A slim robot torso is closed by two skins that meet in an upright plane through both shoulders. This is the front one. Heights count from its lower edge, which rests on a belt; x is from the centreline.

- Belt lip inside the lower edge: 195 × 158 mm oval.
- Shoulders: turning drums of 132 mm diameter, axis at 190.
- Neck: 148 × 144 mm oval, passing through from 255 upward; above 275 it flares, to 150 mm wide at 285.
- A screen surround is bonded on the front. Behind it must pass the screen's body, 127 × 83 mm in its tub and centred near 160, and 14 mm posts at (±70, 160) and (±70, 226). A microphone's lead passes at (0, 86).
- The surround's posts carry the skin and a 60 N push on the screen.
- The skin must draw straight forward for service.
- White gloss; 100 a year.

The posts take the push, so this skin only has to hold its shape. I vacuum form it in ABS with a 2.5 mm wall, since one simple plug serves 100 a year. The sides lean in 3° from the seam so that the skin leaves the plug.

All openings are routed or drilled afterwards. The shoulder cut-outs have a 67.5 mm radius, which leaves 1.5 mm round the drums. The neck opening is 1.5 mm larger all round than the neck's oval. At the sides, where the skin's edge lies at 285, the neck's flare leaves 0.5 mm of that.

A single 160 × 96 window with 16 mm corners, centred at 164, passes both the screen's body and the two lower posts. The upper posts get 16 mm holes of their own, and the microphone's lead a 12 mm one. The surround hides them all, so their edges need no finish. The seam edge is drawn 0.09 mm short. Routing a formed skin strays by more than that, some 0.4 mm, so I leave the edge 0.5 mm full and sand it back until the two skins meet without forcing.

The model, in build123d:

```python
"""Chest front. Heights count from the floor: the lower edge, from which the brief counts, is at 980. The front faces -y."""

import functools
import math
from build123d import *

CHEST_ROWS = [(955, 101, 82, 82, 2.3, 0), (986, 102, 83, 83, 2.3, 0), (1017, 112, 89, 87, 2.4, 0), (1047, 126, 97, 91, 2.5, 0), (1077, 141, 106, 95, 2.7, 0), (1108, 153, 114, 98, 2.9, 0),
              (1145, 165, 119, 100, 3, 0), (1195, 169, 108, 98, 3.1, 0), (1230, 156, 91, 87, 3, 0), (1251, 125, 73, 72, 2.7, 0), (1264, 85, 51, 51, 2.3, 0), (1270, 35, 22, 22, 2, 0)]
NECK_ROWS = [(1215, 74, 72, 72, 2, 0), (1255, 74, 72, 72, 2, 0), (1275, 77, 79, 74, 2, 0), (1295, 88, 89, 80, 2, 0), (1320, 105, 101, 90, 2, 0), (1355, 129, 116, 103, 2, 0)]
NECK_OPENING = (NECK_ROWS[0][1] + 1.5, NECK_ROWS[0][2] + 1.5, 2)
SEAM_DRAFT = 3  # half shells lean in from their seam by so many degrees
CHEST_WALL = 2.5
GLUE = 0.15
TRIM_GAP = 0.09
BELT_Z = 962
BELT_H = 18
SHOULDER_Z = 1170
CAP_R = 66
CAP_OUT = 252
CAP_GAP = 1.5
PANEL_Z = 1141
NECK_Z = 1235
HEART_POSTS, BACK_POSTS, POST_OD = [(x, z) for x in (-70, 70) for z in (1140, 1206)], [(x, z) for x in (-72, 72) for z in (1122, 1186)], 14
STOP_Z = 1050
STOP_HOLE = 22.3
MIC_Z = 1066
CHEST_WINDOW = (160, 96, 16)
CHEST_HOLES = [*((post, POST_OD + 2) for post in HEART_POSTS[1::2]), ((0, MIC_Z), 12)]
TEMPLE_HOLE = 9
CUT = Mode.SUBTRACT


def at(point, way=(0, 0, 1), side=None):
    """A place whose z axis points along way."""
    return Location(Plane(point, side, way) if side else Plane(point, z_dir=way))


def oval(turn, n):
    """A point of the unit oval of fullness n."""
    c, s = math.cos(turn), math.sin(turn)
    r = (abs(c) ** n + abs(s) ** n) ** (-1 / n)
    return r * c, r * s


def ring(points):
    return Wire([Edge.make_spline(points, periodic=True, parameters=list(range(len(points) + 1)))])


def oval_points(a, b, n, count=36):
    return [Vector(a * u, b * v) for u, v in (oval(math.pi / 2 - 2 * math.pi * j / count, n) for j in range(count))]


def oval_face(a, b, n):
    return Face(ring(oval_points(a, b, n)[::-1]))


def slab(low, high):
    return Solid.make_box(800, 800, high - low, Plane((-400, -400, low)))


def seam():
    """The gap between the front and the back half of a shell."""
    return Solid.make_box(800, 2 * TRIM_GAP, 1700, Plane((-400, -TRIM_GAP, 0)))


def blend(rows, count):
    """Rows at even steps, on curves that pass through the given ones and never overshoot them."""
    steps = [math.dist(a[:4], b[:4]) for a, b in zip(rows, rows[1:])]
    rates = [[(v - u) / h for u, v in zip(a, b)] for a, b, h in zip(rows, rows[1:], steps)]
    slopes = [rates[0], *([2 * p * q / (p + q) if p * q > 0 else 0 for p, q in zip(a, b)] for a, b in zip(rates, rates[1:])), rates[-1]]
    out = []
    for i in range(count):
        s, k = i * sum(steps) / (count - 1), 0
        while k < len(steps) - 1 and s > steps[k]:
            s, k = s - steps[k], k + 1
        t, h = s / steps[k], steps[k]
        out.append([(1 + 2 * t) * (1 - t) ** 2 * a + t * (1 - t) ** 2 * h * p + t * t * (3 - 2 * t) * b + t * t * (t - 1) * h * q for a, b, p, q in zip(rows[k], rows[k + 1], slopes[k], slopes[k + 1])])
    return out


def skin_point(row, turn):
    z, width, front, back, n, dip = row
    u, v = oval(turn, n)
    return Vector(width * u, v * ((front + back) / 2 + (back - front) / 2 * math.tanh(3 * v) / math.tanh(3)), z - dip * math.sin(turn) ** 2)


def skin(rows, inset=0.0, side=0, sections=30):
    """A smooth upright solid through the rows, its surface moved inward by inset; side -1 or 1 gives the front or back half, with draft from the seam."""
    fine, wires = blend(rows, 4 * sections + 1), []
    turns = [side * math.pi * j / 20 for j in range(21)] if side else [math.pi / 2 + math.pi * (j + 0.5) / 20 for j in range(40)]
    for k in range(0, len(fine), 4):
        points = []
        for turn in turns:
            point = skin_point(fine[k], turn)
            sideways = skin_point(fine[k], turn + 0.01) - skin_point(fine[k], turn - 0.01)
            normal = sideways.cross(skin_point(fine[min(k + 1, len(fine) - 1)], turn) - skin_point(fine[max(k - 1, 0)], turn)).normalized()
            point -= normal * inset + Vector(normal.X, 0, normal.Z) * side * point.Y * math.tan(math.radians(SEAM_DRAFT))
            points.append(Vector(point.X, 0, point.Z) if side and turn in (turns[0], turns[-1]) else point)
        if k in (0, len(fine) - 1):
            points = [Vector(p.X, p.Y, points[0].Z) for p in points]
        wires.append(Wire([Edge.make_spline(points, parameters=list(range(21))), Edge.make_line(points[-1], points[0])]) if side else ring(points))
    return Solid.make_loft(wires)


@functools.cache
def chest_body(side, inset=0.0):
    return skin(CHEST_ROWS, inset, side)


@functools.cache
def wall_plane(body, start, way):
    """The plane that touches a body where a line from inside leaves it; z points out, y upward."""
    point, normal = max(body.find_intersection_points(Axis(start, way)), key=lambda hit: hit[0].dot(Vector(way)))
    normal *= math.copysign(1, normal.dot(Vector(way)))
    return Plane(point, Vector(0, 0, 1).cross(normal), normal)


def stop_plane():
    return wall_plane(chest_body(1), (0, 1, STOP_Z), (0, 1, 0))


side = -1

with BuildPart() as shell:
    add(chest_body(side))
    add(chest_body(side, CHEST_WALL), mode=CUT)
    add(slab(0, BELT_Z + BELT_H + GLUE), mode=CUT)
    add(seam(), mode=CUT)
    with Locations(at((0, 0, SHOULDER_Z), (1, 0, 0))):
        Cylinder(CAP_R + CAP_GAP, 2 * CAP_OUT, mode=CUT)
    extrude(Pos(0, 0, NECK_Z - 10) * oval_face(*NECK_OPENING), 60, mode=CUT)
    with BuildSketch(Plane.XZ):
        if side < 0:
            with Locations((0, PANEL_Z + 3)):
                RectangleRounded(*CHEST_WINDOW)
            for centre, size in CHEST_HOLES:  # under the screen surround
                with Locations(centre):
                    Circle(size / 2)
        else:
            with Locations(*BACK_POSTS):
                Circle(TEMPLE_HOLE / 2)
    extrude(amount=-side * 150, mode=CUT)
    if side > 0:
        with Locations(stop_plane()):
            Cylinder(STOP_HOLE / 2, 20, mode=CUT)

result = shell.part
```
